Three push keys work a meter whose circuit may sit at 600 V. This part is what the finger touches, what closes the contacts, and part of the insulation.

Datum: board face z = 0, middle key at x = y = 0.

- Panel: underside at z = 6.9, face at z = 9.7, with three 7.6 mm holes at 12.5 mm pitch along x.
- Under each key the board has two pads, to be bridged by a bought carbon pill, 4 mm across and 0.5 mm thick.
- Case ribs press down to z = 0.75 at x = ±6.25 and ±18.75, each 1.2 mm wide and 10 mm long in y.
- Air path from a finger at the panel to any copper: 10.5 mm.
- The selector's rotor, 34 mm across, turns about x = 0, y = 24.5, with its underside at z = 2. Live wipers under it reach 16.5 mm from its centre.
- Room on the board: 41 x 17 mm.
- Keys return by themselves and can be felt in gloves.
- 50,000 a year.

One piece of silicone can be key, spring and insulator at once. It is pressed in a mould that already holds the three carbon pills.

Each key is 7 mm across, 0.3 mm clear of its hole, and stands 0.7 mm above the panel. A sloping web 0.5 mm thick carries it, so the pill hangs 0.5 mm over the pads. Pressed home, the key is still 0.2 mm proud. The web's spring returns it. In a closed hollow under the web, trapped air would resist the stroke, and once it was squeezed out, suction could hold the key down. So a groove 2 mm wide and 0.3 mm deep runs in the mat's underside from each hollow straight to the edge at y = -7.5, where no rib closes it. Above it 0.7 mm of the mat remains.

The webs join a mat of 40 x 15 x 1 mm, unbroken round every key. To reach the board, air must therefore go down the hole and out to the mat's edge: 6.2 mm through the panel and the collar explained below, then √(3.7² + 2.5²) = 4.5 mm to the mat's upper edge and 1 mm down it, 11.7 mm in all. A mat only 11 mm wide, just enough to carry the webs, would fall short at 10.2 mm.

The selector's wipers are nearer, and the mat does not shield them. From the middle key, through a plain hole, the way is 2.8 mm through the panel, √(3.7² + 4.9²) = 6.1 mm to the rotor's rim and 0.5 mm under it: 9.4 mm, which is 1.1 mm too little. The panel's designer is therefore asked for a collar 1.2 mm thick round each key hole, with the hole's bore, down to z = 3.5. The way is then 6.2 + √(3.7² + 1.5²) + 0.5 = 10.7 mm. The key keeps its 0.3 mm of room in the collar, and the web begins 1 mm below it, at z = 2.5. The panel as given has plain holes and so still falls short: it must get these collars before the meter is made.

The case ribs squeeze the mat by a quarter of its thickness, which holds it without glue.

The part in OpenSCAD (millimetres):

```openscad
// Keypad.

$fn = 96;

BOARD_Z = 6;
BOARD_T = 1.6;
BOARD_TOP = BOARD_Z + BOARD_T;
KEY_PITCH = 12.5;
KEY_D = 7;
KEY_TOP = 18;  // the mat puts 10.4 mm between finger and board
KEY_TRAVEL = 0.5;
MAT = [40, 15, 1];
PILL = [4, 0.5];
KEYS = [for (k = [-1, 0, 1]) [k * KEY_PITCH, 0]];
VENT = [2, 0.3];  // width and depth of the groove that lets air in and out under each key

r = KEY_D / 2;
top = KEY_TOP - BOARD_TOP;
mat = MAT[2];
foot = KEY_TRAVEL + PILL[1];

// plunger, web and key
module key() {
    rotate_extrude()
        polygon([
            [0, foot], [PILL[0] / 2, foot], [2.3, 2], [r - 0.2, 2], [r + 1.2, 0.7], [r + 1.2, 0], [r + 2, 0], [r + 2, mat],
            [r + 1.6, mat], [r, 2.5], [r - 0.1, top - 0.5], [r - 0.6, top], [0, top],
        ]);
}

module keys() {
    for (p = KEYS)
        translate(p)
            key();
}

// grooves in the mat's underside, from each hollow to the edge at -Y
module vents() {
    for (p = KEYS)
        translate([p[0], -MAT[1] / 2, 0])
            cube([VENT[0], MAT[1], 2 * VENT[1]], center = true);
}

module base() {
    linear_extrude(mat)
        difference() {
            offset(r = 1.5)
                offset(delta = -1.5)
                    square([MAT[0], MAT[1]], center = true);
            for (p = KEYS)
                translate(p)
                    circle(r = r + 1.8);
        }
}

difference() {
    union() {
        base();
        keys();
    }
    vents();
}
```
